- Protects the flight electronics of a crop-spraying helicopter from rain, dust and pesticide.
- Datum: the middle of its underside; y forward, in mm.
- It stands on two cross members with M3 threads at x ±12, y 61 and −34. Under each screw's head, inside the box, a nylon washer 7 mm across and 0.5 mm thick seals the hole.
- Flight controller with satellite receiver: 42 × 56 × 16. Radio receiver beside it: 13 × 44 × 24. Both stand on 4 mm foam, and both need radio signals to reach them.
- Circuit board: 74 × 42, screw holes at x ±33 and y ±17 from its centre. Parts under it need air.
- Leads leave fore and aft through rubber grommets for a 20 mm hole in a 2 mm wall.
- A screwed lid with a foam gasket closes the top.
- 200 a year.

A metal box would shut out the radio and satellite signals, so this one is plastic. At 200 a year I sinter it from PA12, with bosses and posts in one piece and no mould. Sintered nylon is slightly porous, so paint seals it.

The controller and the board lie one behind the other, which leads to 86 × 148 mm outside with 2 mm walls. Behind the board 24 mm stays free for its plugs and leads. The 39 mm height clears the receiver, which ends 30 mm up on its foam.

Six 8 mm bosses carry the lid's tapping screws, at the corners and halfway along, so the gasket is pressed evenly over the long sides. Four posts lift the board to 10 mm, clear of the fixing screws in the floor.

The 20 mm openings are centred 16 mm up in the end walls, level with the controller, so its leads run out straight.

The model, in FreeCAD:

```python
"""Box."""

import FreeCAD as App
import Part
from FreeCAD import Vector

CLEAR = {3: 3.4}  # clearance holes
SADDLE_Y = (-190, -285)
BOX_SCREW_X = 12
BOX_Y, BOX_W, BOX_L, BOX_H, BOX_WALL = -251, 86, 148, 39, 2
LID_SCREWS = [(x * (BOX_W / 2 - 5), y * (BOX_L / 2 - 5)) for x in (-1, 1) for y in (-1, 0, 1)]
BOARD_Y, BOARD_W, BOARD_L, BOARD_UP = -27, 74, 42, 10
BOARD_SCREWS = [(x * (BOARD_W / 2 - 4), y * (BOARD_L / 2 - 4)) for x in (-1, 1) for y in (-1, 1)]
GROMMET_Z, GROMMET_D = 16, 20
Y = Vector(0, 1, 0)
Z = Vector(0, 0, 1)
SIDES = (1, -1)


def cylinder(at, along, d, length):
    return Part.makeCylinder(d / 2, length, Vector(*at), along)


def through(at, along, d, length):
    """A hole that reaches half its length to each side of a point."""
    return cylinder(Vector(*at) - along * (length / 2), along, d, length)


def rounded(x, y, radius, start, end):
    """A block between two heights, with rounded upright edges."""
    block = Part.makeBox(2 * x, 2 * y, end - start, Vector(-x, -y, start))
    upright = [e for e in block.Edges if abs(e.Length - (end - start)) < 1e-6]
    return block.makeFillet(radius, upright)


box = rounded(BOX_W / 2, BOX_L / 2, 5, 0, BOX_H)
box = box.cut(rounded(BOX_W / 2 - BOX_WALL, BOX_L / 2 - BOX_WALL, 3, BOX_WALL, BOX_H))

bosses, holes = [], []
for x, y in LID_SCREWS:
    bosses.append(cylinder((x, y, BOX_WALL), Z, 8, BOX_H - BOX_WALL))
    holes.append(cylinder((x, y, BOX_H), -Z, 2.3, 10))
for x, y in BOARD_SCREWS:
    bosses.append(cylinder((x, y + BOARD_Y, BOX_WALL), Z, 6.5, BOARD_UP - BOX_WALL))
    holes.append(cylinder((x, y + BOARD_Y, BOARD_UP), -Z, 2.3, 8.6))
for y in SADDLE_Y:
    for side in SIDES:
        holes.append(cylinder((side * BOX_SCREW_X, y - BOX_Y, 0), Z, CLEAR[3], BOX_WALL))
holes.append(through((0, 0, GROMMET_Z), Y, GROMMET_D, BOX_L))

result = box.multiFuse(bosses).removeSplitter().cut(holes).removeSplitter()
Part.show(result)
```
